A lamp column on a mobile robot stands on a tube mast, 50 mm outside and 44 mm inside, which passes down through a 10 mm aluminium base plate. This part hangs under the plate, whose underside is the datum, and holds the mast's lower end; a collar 16 mm high on top of the plate grips the mast as well. Four M5 bolts on an 80 mm circle come down through collar and plate and reach 9 mm below it. Four 10 mm lead holes on a 104 mm circle must stay open, and leads also run down inside the mast. A 100 N push at the column's top gives 100 N m at the plate. The mast is stock tube, uncertain by a few tenths. 30 are built a year.

A tilting moment is held best over length. The mast reaches 77 mm into this shoe, and with the collar above the plate it is gripped over 103 mm, two diameters. 100 N m then presses sideways with about 1,000 N at each end of that length.

Every main surface is round, so it is turned from 6061-T6 bar: a sleeve 70 mm outside under a flange 94 mm across, 80 mm long in all. That flange stops exactly where the lead holes begin. At 10 mm thick it gives the bolts 9 mm of thread.

The bore is 50.6 mm, to accept stock tube as it comes. Two M6 set screws at 90° to each other, 64 mm below the plate, press the mast to one side and take up that play. A 3 mm lip at the bottom carries the mast's end; its 44 mm opening matches the tube's inside and takes a rubber grommet, so the leads rub on no metal edge.

CAD program (build123d, mm):

```python
"""Mast shoe. Hangs under the base plate. With the collar above, it holds the mast over two diameters against a push at the column's top."""

import math
from build123d import *

LEAD_IN = 0.5
SHOE_D, SHOE_L, SHOE_FLANGE_D, SHOE_FLANGE_T, SHOE_LIP, SHOE_SCREW = 70, 80, 94, 10, 3, 64
MAST_D = 50
MAST_WALL = 3
MAST_BORE = MAST_D + 0.6
COLLAR_PCD = 80
MAST_ID = MAST_D - 2 * MAST_WALL
UNDER = (Align.CENTER, Align.CENTER, Align.MAX)


def facing(at, way, across=None):
    """A place whose z points along way, and whose x along across."""
    return Plane(at, x_dir=across, z_dir=way).location


def circle(pcd, count, start=0):
    return [(pcd / 2 * math.cos(a), pcd / 2 * math.sin(a)) for a in (math.radians(start + 360 * k / count) for k in range(count))]


def spots(frames, points, z=0):
    """The points of a pattern, at height z in each of the frames."""
    return [frame * Pos(x, y, z) for frame in frames for x, y in points]


def radial(angle, radius, z):
    return Rot(0, 0, angle) * facing((radius, 0, z), (1, 0, 0), (0, 1, 0))


COLLAR_BOLTS = circle(COLLAR_PCD, 4, 45)


def drill(places, d, depth):
    """Holes down the z of each place."""
    with Locations(*places):
        Cylinder(d / 2, depth, align=UNDER, mode=Mode.SUBTRACT)


def turned(profile):
    """A half section of (radius, z) corners, revolved about z. A third number chamfers that corner; a negative one rounds it."""
    with BuildPart() as part:
        with BuildSketch(Plane.XZ) as section:
            Polygon(*[p[:2] for p in profile], align=None)
            for r, z, size in (p for p in profile if len(p) > 2):
                vertex = section.vertices().sort_by_distance((r, z, 0))[0]
                chamfer(vertex, size) if size > 0 else fillet(vertex, -size)
        revolve(axis=Axis.Z)
    return part.part


SHOE_PROFILE = [(MAST_BORE / 2, 0, LEAD_IN), (SHOE_FLANGE_D / 2, 0, LEAD_IN), (SHOE_FLANGE_D / 2, -SHOE_FLANGE_T), (SHOE_D / 2, -SHOE_FLANGE_T, -1),
                (SHOE_D / 2, -SHOE_L, LEAD_IN), (MAST_ID / 2, -SHOE_L), (MAST_ID / 2, SHOE_LIP - SHOE_L), (MAST_BORE / 2, SHOE_LIP - SHOE_L)]
SHOE_TAPS = [radial(a, SHOE_D / 2, -SHOE_SCREW) for a in (0, 90)]

with BuildPart() as part:
    add(turned(SHOE_PROFILE))
    drill(spots([Pos()], COLLAR_BOLTS), 5, SHOE_FLANGE_T)
    drill(SHOE_TAPS, 6, SHOE_D / 2)

result = part.part
```
